The foot carries a 0.2 kg camera head on a vehicle's turning platform, outdoors and at jolts of 5 g, or 10 N. Below, it stands on four M3 posts 10 mm high at x ±18, y ±15 mm from the pan axis; above, it meets the head's round base, 60 mm across, whose four ears have 2.4 mm holes on a 66 mm circle at 60, 120, 240 and 300 degrees from forward. From the base, at x -9, hangs an angled cable plug with a 10 mm coupling nut and an 8 mm leg that points 25 mm forward, 19.8 mm deep in all; the head is lowered into place with plug and cable already on. Two hundred are needed a year.

The plug sets the shape. It needs 19.8 mm under the base, so the foot is 11 mm high: with the 10 mm posts that makes 21 and leaves 1.2 mm below the plug.

The 3 mm floor has a 30 mm hole for the coupling nut, and from it an 18 mm slot runs forward, so the plug's leg and cable pass straight down as the head is lowered. The wall, 65 mm across and 4 thick, is open in front, 38 mm wide outside and 30 mm inside.

Four full-height bosses, 6.6 mm across, stand under the ears with 1.7 mm pilot holes for tapping screws. Bosses, slot and two small windows in the wall come free in sintered PA12, and 10 N is little for it. The posts' screws pass 3.4 mm holes in the floor.

The model, in FreeCAD:

```python
"""Camera foot."""

import math

import FreeCAD as App
import Part
from FreeCAD import Vector

CLEAR = {2: 2.4, 3: 3.4, 4: 4.5, 5: 5.5, 6: 6.6}  # clearance holes
CAMERA_POSTS = (36, 30)
FOOT_H = 11
FOOT_FLOOR = 3
FOOT_D = 65
FOOT_MOUTH = 36
FOOT_WINDOW = (7, 4)  # one on each side
EAR_PCD = 66
EAR_ANGLES = (60, 120, 240, 300)
LUG_D = 5.6
PILOT_HOLE = 1.7


def rod(d, z0, z1, x=0, y=0):
    return Part.makeCylinder(d / 2, z1 - z0, Vector(x, y, z0))


def slab(length, width, z0, z1, x=0):
    return Part.makeBox(length, width, z1 - z0, Vector(x - length / 2, -width / 2, z0))


def corners(pitch):
    return [(x * pitch[0] / 2, y * pitch[1] / 2) for x in (-1, 1) for y in (-1, 1)]


def ears():
    return [
        (EAR_PCD / 2 * math.cos(math.radians(angle)), EAR_PCD / 2 * math.sin(math.radians(angle)))
        for angle in EAR_ANGLES
    ]


foot = rod(FOOT_D, 0, FOOT_H)
foot = foot.cut(rod(FOOT_D - 8, FOOT_FLOOR, FOOT_H))
foot = foot.cut(rod(30, 0, FOOT_FLOOR))
mouth_x = FOOT_D / 2 + 8
foot = foot.cut(slab(FOOT_D / 2, FOOT_MOUTH + 2, -1, FOOT_H, mouth_x))
foot = foot.cut(slab(FOOT_D, 18, 0, FOOT_H, mouth_x))  # the camera cable's way out
foot = foot.cut(slab(FOOT_WINDOW[0], FOOT_D, FOOT_H - FOOT_WINDOW[1], FOOT_H))
foot = foot.multiFuse([rod(LUG_D + 1, 0, FOOT_H, x, y) for x, y in ears()]).removeSplitter()
for x, y in ears():
    foot = foot.cut(rod(PILOT_HOLE, 0, FOOT_H, x, y))
for x, y in corners(CAMERA_POSTS):
    foot = foot.cut(rod(CLEAR[3], 0, FOOT_FLOOR, x, y))

result = foot.removeSplitter()
Part.show(result)
```
